- Holds a micro servo, shaft up, on top of two posts at the front of a small robot car. The servo sweeps a distance sensor from side to side.
- Datum: midway between the servo's two ear holes; x forward, y left.
- Servo: the case is 22.8 mm along y and 12.2 mm along x, centred on the datum. Its ears rest on the part's top face, with 2 mm screws at y = ±13.9 mm. Its lead leaves one end of the case, 12 mm below the ears, and has its plug fitted.
- Posts: hexagonal, 4.7 mm across flats, with M3 threads at x = 22, y = ±5.5 mm.
- Load: 22 g in all, and the servo's stall torque of 0.15 N m.
- Indoors; 3,000 a year.

The part is a flat bracket with a light load, so one routed outline in 1.6 mm FR4 does it without a mould. It measures 37 x 38 mm.

The servo's lead sticks out of the end of the case, so the case can't be lowered through a closed window. The seat is therefore a slot, 23.2 mm wide and open to the rear: the servo slides in with its lead below the plate and its ears on top. The slot leaves 0.2 mm at each end of the case.

An arm 7.4 mm wide remains on each side for the ear screws, in 2.2 mm holes. At stall each screw pushes with 0.15 N m / 27.8 mm = 5.4 N, along the arm, where it is strongest. The slot's inner corners are rounded to 0.8 mm. The front holes are 3.2 mm for M3, and the front corners are cut off by 7 mm.

CAD program (FreeCAD, mm):

```python
"""Shelf. The SG90's seat is open to the rear, so that the servo slides in with its lead under the shelf"""

import FreeCAD as App
import Part
from FreeCAD import Vector

M3_HOLE = 3.2
M2_HOLE = 2.2
PCB_T = 1.6
SERVO_X = (-16.7, 6.1)
SERVO_W = 12.2
SERVO_MID = sum(SERVO_X) / 2
EAR_HOLES = (-19.2, 8.6)
MAST_AT, SHELF_X, SHELF_HALF, SHELF_T, SHELF_CORNER = (130, 5.5), (98, 135), 19, PCB_T, 7
SWEEP_X = 108
SEAT_PLAY = 0.2
SIDES = (-1, 1)


def mirrored(points):
    return [(x, side * y) for x, y in points for side in SIDES]


def corners(shape, points):
    return [min(shape.Edges, key=lambda e: e.CenterOfMass.distanceToPoint(Vector(x, y, SHELF_T / 2))) for x, y in points]


rear, front = (x - SWEEP_X for x in SHELF_X)
seat_x, seat_y = SERVO_W / 2 + SEAT_PLAY, (SERVO_X[1] - SERVO_X[0]) / 2 + SEAT_PLAY
half = [(front, SHELF_HALF - SHELF_CORNER), (front - SHELF_CORNER, SHELF_HALF), (rear, SHELF_HALF), (rear, seat_y), (seat_x, seat_y)]
plan = half + [(x, -y) for x, y in half[::-1]]
outline = Part.makePolygon([Vector(x, y, 0) for x, y in plan + plan[:1]])
shelf = Part.Face(outline).extrude(Vector(0, 0, SHELF_T))
shelf = shelf.makeFillet(2, corners(shelf, mirrored(half[:-1])))
shelf = shelf.makeFillet(0.8, corners(shelf, mirrored(half[-1:])))

holes = [Part.makeCylinder(M2_HOLE / 2, SHELF_T + 2, Vector(0, x - SERVO_MID, -1)) for x in EAR_HOLES]
holes += [Part.makeCylinder(M3_HOLE / 2, SHELF_T + 2, Vector(x, y, -1)) for x, y in mirrored([(MAST_AT[0] - SWEEP_X, MAST_AT[1])])]
shelf = shelf.cut(holes)

result = shelf
Part.show(result)
```
